Filtered resist comes back down to a pump's discharge valve through this line. Take the tip of the valve's joint as origin, x toward the port end, y to the rear, z up.

- The line leaves the valve along -x and reaches the filter's joint at (-83.75, -19.5, 122.5), also heading along -x.
- The pump's back face lies at y -2.5, for x below -25 and z from -33 to 45. Screw heads on 8 mm washers rise from it to y 2.2, at (x, z) = (-29.6, -8.4), (-29.6, 20.4) and (-49.9, 40.6).
- Another 4 mm tube rises at x -32.3 from z 75 upward.
- Joints: 4 x 3 mm tube over sleeves with 4.5 mm shanks; 22 mm of straight tube behind each for the nuts.

Pressure is up to 0.2 MPa, with resist solvents. Any gas should be able to rise back to the filter. 1,000 a year.

The pump's screws decide where this tube can climb. At x -41.25 it passes between their washers, with 2.6 mm to spare on one side and 5.6 mm on the other, and stays 5 mm from the neighbouring riser. It runs 0.5 mm behind the pump's back face.

From the valve it goes level to that column, straight up to z 88.5, then slants 19.5 mm forward to the filter's height and turns into the joint. No part dips on the way up, so gas can rise to the filter.

All bends have a 10 mm radius. The end legs keep 31 and 32 mm straight, more than the nuts need.

I use 4 x 3 mm PFA for the solvents and the joints, bent hot to hold this shape. Its ends are widened for the sleeves once both nuts are on.

The model, in build123d:

```python
"""Filter return tube."""

from collections import namedtuple
from math import radians, sin, tan
from build123d import *

Fitting = namedtuple("Fitting", "tube tube_bore bore shank recess thread pitch shoulder nut_l nut_end hexagon ring_d")
TUBE_FITTING = Fitting(4, 3, 2.5, 4.5, 5.6, 9, 1, 12, 16, 1.5, (12, 13.4, 6.5), 12.5)  # 4 x 3 tube, M9 x 1
NOSE_ANGLE = 30
SLEEVE_GRIP = 6
SLEEVE_TIGHT = 0.08
TUBE_THINNING = 0.75
TUBE_PINCH = 0.25  # the share of the tube's wall by which a nut pinches it
WAIST_Z, BULGE_H, WAIST_TIGHT = -2.4, 0.3, 0.2
GAUGE_T = 1.5
OUT_TIP = (267, 7.5, 41.5)
FILTER_X = 122.5
FILTER_OUT = (FILTER_X, -12, 164)
TUBE_BEND_R = 10  # each tube runs straight for 22 or more behind its sleeves, so that the nuts draw back for flaring and fitting
RETURN_DROP_X = 165
RETURN_KNEE_Z = 130
VALVE_X = 234
VALVE_W = 23
X, Y, Z = Vector(1, 0, 0), Vector(0, 1, 0), Vector(0, 0, 1)


def frame(origin, z_dir, x_dir=None):
    """A place whose z points along z_dir."""
    return Plane(Vector(origin), x_dir or (Y if abs(z_dir.X) > 0.5 else X), z_dir).location


def raised(z):
    return Location((0, 0, z))


def half_section(points, plane=Plane.XZ, rounds=()):
    """The half section of a round piece from (radius, height) corners; a third item is the centre of an arc that ends there; rounds are (corner, radius)."""
    with BuildSketch(plane) as section:
        with BuildLine():
            for start, end in zip(points, [*points[1:], points[0]]):
                if len(end) == 2:
                    Line(start[:2], end)
                else:
                    first, last = Vector(start[:2]) - end[2], Vector(end[:2]) - end[2]
                    ThreePointArc(start[:2], (first + last).normalized() * first.length + end[2], end[:2])
        make_face()
        for corner, radius in rounds:
            fillet(section.vertices().sort_by_distance(corner)[0], radius)
    return section.sketch


def make_up(fitting):
    """How far a nut goes from finger-tight, as drawn, until it has pinched the tube: a quarter turn on a 4 mm tube."""
    return TUBE_PINCH * (fitting.tube - fitting.tube_bore) / 2 / sin(radians(NOSE_ANGLE))


def nipple_length(fitting):
    """From the tip of the sleeve to the shoulder, inside the case. A gauge ring's room stays free, so a nut bears on its tube alone and can be retightened."""
    return fitting.nut_l - fitting.nut_end + make_up(fitting) + GAUGE_T


def bell_d(fitting):
    """Across the tube where it is stretched over the sleeve."""
    return fitting.shank + (fitting.tube - fitting.tube_bore) * TUBE_THINNING


def on_nose(fitting, d):
    """The corner at which the sleeve's nose has grown to d."""
    return d / 2, (fitting.tube_bore - d) / 2 / tan(radians(NOSE_ANGLE))


def on_shoulder(fitting, d):
    """Likewise outside the tube, where the nut bears."""
    return d / 2, (fitting.tube - fitting.tube_bore) / 2 * tan(radians(NOSE_ANGLE / 2)) + (fitting.tube - d) / 2 / tan(radians(NOSE_ANGLE))


def waist(d):
    """The seat behind a bulge of this diameter, where the tube shrinks in again."""
    return [(d / 2 - BULGE_H, WAIST_Z), (d / 2 - BULGE_H, -SLEEVE_GRIP)]


def plain_tube(points):
    with BuildPart() as tube:
        with BuildLine() as path:
            FilletPolyline(*points, radius=TUBE_BEND_R)
        with BuildSketch(Plane(frame(points[0], (points[1] - points[0]).normalized()))):
            Circle(TUBE_FITTING.tube / 2)
            Circle(TUBE_FITTING.tube_bore / 2, mode=Mode.SUBTRACT)
        sweep(path=path.line)
    return tube.part


DISCHARGE = frame((VALVE_X, *OUT_TIP[1:]), -Z, X)
SHORT_REACH = VALVE_W / 2 + nipple_length(TUBE_FITTING)
SHORT_TIP = frame((-SHORT_REACH, 0, 0), -X)
RETURN_ROUTE = [(DISCHARGE * SHORT_TIP).position, (RETURN_DROP_X, *OUT_TIP[1:]), (RETURN_DROP_X, OUT_TIP[1], RETURN_KNEE_Z), (RETURN_DROP_X, *FILTER_OUT[1:]), FILTER_OUT]
corners = RETURN_ROUTE

fitting, across, closer = TUBE_FITTING, bell_d(TUBE_FITTING), WAIST_TIGHT - SLEEVE_TIGHT
points = [Vector(corner) - Vector(corners[0]) for corner in corners]
start, crest = on_shoulder(fitting, fitting.tube), on_nose(fitting, fitting.shank)
ends = [frame(points[0], (points[1] - points[0]).normalized()), frame(points[-1], (points[-2] - points[-1]).normalized())]
bell = half_section([(fitting.tube_bore / 2, start[1]), (fitting.tube_bore / 2, 0), crest, *waist(fitting.shank - closer),
                     *reversed(waist(across - closer)), (across / 2, crest[1]), on_shoulder(fitting, across), start])
first, last = [end * raised(start[1]) for end in ends]
with BuildPart() as tube:
    add(plain_tube([first.position, *points[1:-1], last.position]))
    with Locations(*ends):
        add(Solid.revolve(bell.face(), 360, Axis.Z))

result = tube.part
```
